Housing for the controls on a snake robot's tail; two a year. Datum: last axle's centre, x forward, z up.

- Stands on a metal block, top at z 16.75, front end at x 47.25, M3 threads at x 20, y ±21.3, and on a fork's web: upper edge at z 22, x -33 to -30.5.
- Wheels: 50 mm radius, inner faces at y ±43. They must touch walls first.
- Carries a board, underside at z 30.5, holes at x 15, y ±30 and x 39, y ±21, status light at x 30, y -24. Its harness socket at x 16.5, y -4.5 (plug 24 x 13 mm) ends at z 42, its tether socket at x 35, y 12 (15.8 x 8.2 mm) at z 48. Plugs rise to z 58.
- Stop button: 16 mm thread, 22 mm deep, to be hit from above with 200 N, clear of the plugs.
- Facing backward: camera (30 mm square, 9 mm proud), rocker switch (19 x 12.7 mm), 8 mm charging socket.
- Clamp for two tether cores on top: screws 18 mm apart.

The plugs want a low roof and the stop button a high one, so the cover has two levels. A deck at z 42 lies level with the harness socket, and the tether socket stands 6 mm out of it. Behind it a tower rises to z 64, 6 mm above the plugs, and has room for the button's body.

Camera, switch and charging socket sit in wells 11 mm deep in the tower's back. The cover ends 2 mm inside the tyres.

The 200 N blow goes down through the camera's 7 mm pad onto the fork's web, and through two 7.2 mm props and a front foot onto the block. If the pad took it all, it would see 200/(7.6 × 7) = 3.8 MPa beside the camera's hole. The tower's 4 mm roof sees about 11 MPa in bending beside the button's hole, which a test must confirm.

It is printed in PETG, upside down on the tower's roof, in 0.1 mm layers so that the seats come true. Deck and wells need support. Most other walls are 2 mm.

CAD program (CadQuery, mm):

```python
"""Tail cover. A low deck for the plugs, and a tower that lifts the stop button above them and sinks camera, switch and charging socket into its back."""

import cadquery as cq

LEAD_IN = 0.4
CLEAR = {2: 2.2, 2.5: 2.7, 3: 3.4, 4: 4.5}
PILOT = {2.2: 1.9, 2.9: 2.5}  # for screws that form their thread in plastic
SERVO_W = 33.5
YAW_FORK_W = 42
WEB_H = 44
DECK_Z = 27.5
COVER_W = 74
COVER_TOP = 39
WALL, BEVEL = 2, 3
BOSS_Z = 32
BOARD_T = 1.6
BOARD_TOP = DECK_Z + BOARD_T
PLUG = (24, 13, 12)
CAMERA = (30, 3)
CAMERA_BODY = (22, 14)
CAMERA_HOLES = [(11, 11), (-11, -11)]
CAMERA_WALL = 7
WELL = 11
TAIL_BACK, TAIL_HIP, TAIL_FRONT, TAIL_FRONT_W, TAIL_RIM, TAIL_R = -48, 14, 47, 56, 28, 3  # the tyres stand 2 behind the cover
TAIL_LIFT = 3  # DECK_Z, BOARD_TOP, BOSS_Z and COVER_TOP are heights on the robot's other links; on the tail all lie this much higher
TAIL_TOP, TAIL_PANEL = COVER_TOP + TAIL_LIFT, TAIL_BACK + WELL
TOWER_FRONT, TOWER_TOP, TOWER_ROOF, PANEL_Z, SIDE_WELL_Y, SIDE_WELL_W = 4, 64, 4, 46, 26, 17
TAIL_CAMERA = cq.Plane(origin=(TAIL_PANEL, 0, PANEL_Z), xDir=(0, 1, 0), normal=(-1, 0, 0))
PROPS, PROP_D = [(20, 21.3), (20, -21.3)], 7.2
STOP_X = -12
STOP_D = 16
INLET_AT = (35, 12)
INLET = (15.8, 8.2, 16)
ROCKER = (19, 12.7)
JACK_D = 8
PANEL_PLAY = 0.4
TAIL_BOARD_HOLES = [(15, 30), (15, -30), (39, 21), (39, -21)]
TAIL_SOCKET = (16.5, -4.5, 0)
TAIL_LED_AT = (30, -24)
GRIP_AT = (-25, -21)
GRIP_HOLES = 18
GRIP_SCREWS = [(GRIP_AT[0], GRIP_AT[1] + s * GRIP_HOLES / 2) for s in (1, -1)]


def both_sides(upper):
    """A closed outline, anticlockwise, from the points of its upper half in order of rising x."""
    return [(x, -y) for x, y in upper] + upper[::-1]


def level(z):
    return cq.Workplane("XY", origin=(0, 0, z))


def cap(outline, corner_r, height, bevel):
    """A solid with a flat, bevelled top: the outside of a cover, or the room in it."""
    return outline.extrude(height).edges("|Z").fillet(corner_r).faces(">Z").edges().chamfer(bevel)


def socket_window(x, y, turn):
    """Wider than the plug, so that it seats on its socket and latches."""
    return (
        cq.Workplane("XY")
        .box(PLUG[0] + 1, PLUG[1] + 1, WALL, centered=(True, True, False))
        .edges("|Z")
        .fillet(0.5)
        .rotate((0, 0, 0), (0, 0, 1), turn)
        .translate((x, y, TAIL_TOP - WALL))
    )


def lying_hole(plane, r, depth):
    """A hole that is printed on its side, with a roof of 45 degrees."""
    roof = [(0, 0), (0.7 * r, 0.7 * r), (0.35 * r, 1.05 * r), (-0.35 * r, 1.05 * r), (-0.7 * r, 0.7 * r)]
    return cq.Workplane(plane).circle(r).extrude(-depth).union(cq.Workplane(plane).polyline(roof).close().extrude(-depth))


deck = both_sides([(TAIL_PANEL, COVER_W / 2), (TAIL_HIP, COVER_W / 2), (TAIL_FRONT, TAIL_FRONT_W / 2)])
deck_r = 4.5
tower = level(TAIL_RIM).center((TAIL_BACK + TOWER_FRONT) / 2, 0).rect(TOWER_FRONT - TAIL_BACK, COVER_W)
deck_room = level(TAIL_RIM).polyline(deck).close().offset2D(-WALL)
tower_room = (
    level(TAIL_RIM)
    .center((TAIL_PANEL + TOWER_FRONT) / 2, 0)
    .rect(TOWER_FRONT - TAIL_PANEL - 2 * WALL, COVER_W - 2 * WALL)
    .extrude(TOWER_TOP - TOWER_ROOF - TAIL_RIM)
    .edges("|Z")
    .fillet(TAIL_R - WALL)
)
cover = (
    cap(level(TAIL_RIM).polyline(deck).close(), deck_r, TAIL_TOP - TAIL_RIM, BEVEL)
    .union(cap(tower, TAIL_R, TOWER_TOP - TAIL_RIM, 1))
    .cut(cap(deck_room, deck_r - WALL, TAIL_TOP - WALL - TAIL_RIM, BEVEL - 1.2))
    .cut(tower_room)
)

# the camera's pad stands on the fork's web, two props and a foot on the tail block: they take a blow on the stop button
pad = (
    cq.Workplane("XY")
    .box(CAMERA_WALL, CAMERA[0], TOWER_TOP - WEB_H / 2, centered=(False, True, False))
    .translate((TAIL_PANEL, 0, WEB_H / 2))
)
foot = (
    cq.Workplane("XY")
    .box(WALL, YAW_FORK_W, TAIL_RIM - SERVO_W / 2, centered=(False, True, False))
    .translate((TAIL_FRONT - WALL, 0, SERVO_W / 2))
)
cover = (
    cover.union(pad)
    .union(foot)
    .union(level(SERVO_W / 2).pushPoints(PROPS).circle(PROP_D / 2).extrude(TAIL_TOP - SERVO_W / 2))
    .cut(level(SERVO_W / 2).pushPoints(PROPS).circle(CLEAR[3] / 2).extrude(TAIL_TOP))
)

# bosses for the board and the cord grip; ribs tie the two board bosses at x 15 to the side walls
ribs = level(BOSS_Z + TAIL_LIFT).pushPoints(TAIL_BOARD_HOLES[:2]).rect(3, 10.4).extrude(COVER_TOP - WALL - BOSS_Z)
board = BOARD_TOP + TAIL_LIFT
cover = (
    cover.union(ribs)
    .union(level(board).pushPoints(TAIL_BOARD_HOLES).circle(2.75).extrude(COVER_TOP - BOARD_TOP))
    .cut(level(board).pushPoints(TAIL_BOARD_HOLES).circle(PILOT[2.2] / 2).extrude(7))
    .union(level(TOWER_TOP).pushPoints(GRIP_SCREWS).circle(3.5).extrude(-(COVER_TOP - BOSS_Z)))
    .faces(">Z")
    .workplane(origin=(0, 0, TOWER_TOP))
    .pushPoints(GRIP_SCREWS)
    .cskHole(PILOT[2.9], PILOT[2.9] + 2 * LEAD_IN, 90, depth=COVER_TOP - BOSS_Z)
)

# openings in the deck and the tower's roof
cover = (
    cover.cut(socket_window(*TAIL_SOCKET))
    .cut(level(TAIL_TOP).center(*INLET_AT).rect(INLET[0] + PANEL_PLAY, INLET[1] + PANEL_PLAY).extrude(-WALL))
    .cut(level(TAIL_TOP).center(*TAIL_LED_AT).circle(1.5).extrude(-WALL))
    .cut(level(TOWER_TOP).center(STOP_X, 0).circle((STOP_D + PANEL_PLAY) / 2).extrude(-TOWER_ROOF))
)

# wells in the tower's back, with switch, charging socket and camera in their floors
panel = cq.Plane(origin=(TAIL_PANEL, 0, PANEL_Z), xDir=(0, 1, 0), normal=(1, 0, 0))
side_wells = [(SIDE_WELL_Y, 0), (-SIDE_WELL_Y, 0)]
cover = (
    cover.cut(cq.Workplane(panel).rect(CAMERA[0] + 1, CAMERA[0] + 1).extrude(-WELL))
    .cut(cq.Workplane(panel).pushPoints(side_wells).rect(SIDE_WELL_W, CAMERA[0] + 1).extrude(-WELL))
    .cut(cq.Workplane(panel).center(SIDE_WELL_Y, 0).rect(ROCKER[1] + PANEL_PLAY, ROCKER[0] + PANEL_PLAY).extrude(WALL))
    .cut(cq.Workplane(panel).center(-SIDE_WELL_Y, 0).circle((JACK_D + PANEL_PLAY) / 2).extrude(WALL))
    .cut(lying_hole(TAIL_CAMERA, (CAMERA_BODY[0] + PANEL_PLAY) / 2, CAMERA_WALL))
    .cut(cq.Workplane(TAIL_CAMERA).pushPoints(CAMERA_HOLES).circle(PILOT[2.2] / 2).extrude(-CAMERA_WALL))
)

result = cover
```
